In a microplate instrument a divider must keep the wet reel space apart from the electrics behind it and carry a drip pan at z = 82 (x from the left side, y from the front, z from the bench). The pan is 43 mm deep, its body spans x = 153 to 345 and y = 204 to 350, it holds about a litre, and fingers must get under its front rim, whose lip reaches y = 186 from x = 186 to 304; beside the lip the rim ends at y = 200. A front panel's inner face stands at y = 184, up to z = 124, and a deck ends at x = 129, between z = 112 and 120. The divider can fix to a beam's face at x = 113, up to z = 112, and to a column's front face at y = 358, x = 154 to 206, where a lift carriage takes up the space to x = 190; the reel's drive, 48 wide and 40 high, passes through at x = 236 and moves between z = 182 and 222, and side walls stand at x = 354 below z = 124 and x = 372 above. Yearly need: 150.

A floor for the pan and a wall behind it can be one bent sheet, which leaves no joint where drips collect. I use 2 mm aluminium, laser-cut, bent and powder coated; a full pan weighs only about 10 N.

From the back, the sheet comes down as the wall, runs forward as the floor, and steps up at y = 199 to a ledge at z = 104. The pan's rim is at 123.5, so fingers have 19.5 mm under it. The front panel leaves only 2 mm before the lip, so they go in beside it, where the 16 mm between panel and rim take a fingertip. The ledge ends at y = 185, 1 mm behind the panel. A flange turned down at the left screws to the beam.

Up to z = 115 the wall starts at x = 130, 1 mm clear of the deck. Above that it starts at x = 194. That is 4 mm clear of the carriage and still overlaps the column by 12 mm, enough for two M4 screws.

The drive's window is 54 x 98 mm: 3 mm free at each side, and 9 mm above and below the 40 mm drive with its 40 mm of movement. The right edge is stepped to stay 2 mm from both side walls.

The model, in OpenSCAD:

```openscad
// Bulkhead. Drawn from the brief's datum, then moved so that its origin is the point x = 113, y = 358, z = 80.

$fn = 96;

SHEET = 2;
PLATE = 10;
WIDTH = 374;
BACK = 630;
TOP = 370;
DOOR_RIGHT = 148;
BASE_TOP = 124;
BASE_RIGHT = 356;
BASE_FRONT = 182;
DECK = 120;
DECK_T = 8;
DECK_RIGHT = 129;
UNDER = DECK - DECK_T;
BEAM_X = 103;
NEMA_17 = 42;
LIFT = 40;
COLUMN_LEFT = 154;
COLUMN_W = 52;
COLUMN_Y = 358;
BAY_T = 3;
WELL = 80;
WELL_FRONT = 199;
LEDGE = 104;  // the ledge leaves a finger room under the pan's lip
HEAD_TOP = 338;
REEL_X = 236;
REEL_Z = 222;
HAT_W = 48;
CLEARANCE = 4.5;  // M4
eps = 0.01;

BULKHEAD_AT = [BEAM_X + PLATE, COLUMN_Y, WELL];

left = BEAM_X + PLATE;
right = BASE_RIGHT - 4;
shoulder = UNDER + BAY_T;

function xy(p) = [p.x, p.y];
function unit(v) = v / norm(v);
function left_of(a, b) = let (d = unit(b - a)) [-d.y, d.x];

// The arc that rounds the square corner b between a and c.
function rounded(a, b, c, r) =
    let (u = unit(a - b), v = unit(c - b), steps = $fn / 4)
    [for (i = [0 : steps])
        let (w = 90 * i / steps)
        b + r * (u * (1 - sin(w)) + v * (1 - cos(w)))];

// A face from corners [x, y] or [x, y, radius].
module outline(corners) {
    n = len(corners);
    polygon([for (i = [0 : n - 1])
        let (c = corners[i])
        each len(c) == 3
            ? rounded(xy(corners[(i + n - 1) % n]), xy(c), xy(corners[(i + 1) % n]), c[2])
            : [c]]);
}

// The section of a sheet with square bends that lies left of path; the inside radius is t.
module folded(t, path) {
    n = len(path) - 1;
    sides = [for (i = [0 : n - 1]) left_of(path[i], path[i + 1])];
    outline([
        path[0],
        for (i = [1 : n - 1])
            [path[i].x, path[i].y, cross(sides[i - 1], sides[i]) > 0 ? 2 * t : t],
        path[n],
        path[n] + sides[n - 1] * t,
        for (i = [n - 1 : -1 : 1])
            let (p = path[i] + (sides[i - 1] + sides[i]) * t)
            [p.x, p.y, cross(sides[i - 1], sides[i]) > 0 ? t : 2 * t],
        path[0] + sides[0] * t
    ]);
}

module block(xs, ys, zs) {
    translate([xs[0], ys[0], zs[0]])
        cube([xs[1] - xs[0], ys[1] - ys[0], zs[1] - zs[0]]);
}

module sheet() {
    difference() {
        translate([left, 0, 0])
            rotate([90, 0, 90])
                linear_extrude(WIDTH - 4 - left)
                    folded(SHEET, [
                        [BASE_FRONT + 3, LEDGE - SHEET],
                        [WELL_FRONT, LEDGE - SHEET],
                        [WELL_FRONT, WELL],
                        [COLUMN_Y, WELL],
                        [COLUMN_Y, HEAD_TOP]
                    ]);
        block([right, WIDTH], [0, BACK], [0, BASE_TOP + 2]);
        block([0, DOOR_RIGHT], [0, WELL_FRONT + 6], [0, TOP]);
        block([0, DECK_RIGHT + 1], [COLUMN_Y - 6, BACK], [0, TOP]);
        block([0, COLUMN_LEFT + COLUMN_W - 12], [COLUMN_Y - 6, BACK], [shoulder, TOP]);
        block([0, left + 2 * SHEET], [0, BACK], [0, TOP]);
    }
}

module flange() {
    translate([0, COLUMN_Y - 6, 0])
        rotate([90, 0, 0])
            linear_extrude(COLUMN_Y - WELL_FRONT - 12)
                folded(SHEET, [
                    [left + 10, WELL + SHEET],
                    [left, WELL + SHEET],
                    [left, WELL - 18]
                ]);
}

// the reel's drive rides in this window
module window() {
    translate([REEL_X, COLUMN_Y + eps, REEL_Z - LIFT / 2])
        rotate([90, 0, 0])
            linear_extrude(SHEET + 2 * eps)
                offset(r = 3)
                    square([HAT_W + 6 - 2 * 3, NEMA_17 + LIFT + 16 - 2 * 3], center = true);
}

module screw_hole() {
    translate([0, 0, -eps])
        cylinder(d = CLEARANCE, h = SHEET + 2 * eps);
}

translate(-BULKHEAD_AT)
    difference() {
        union() {
            sheet();
            flange();
        }
        window();
        // Well screws
        for (y = [225, 330])
            translate([left, y, WELL - 10])
                rotate([0, 90, 0])
                    screw_hole();
        // Bulkhead screws
        for (z = [190, 320])
            translate([COLUMN_LEFT + COLUMN_W - 6, COLUMN_Y, z])
                rotate([90, 0, 0])
                    screw_hole();
    }
```
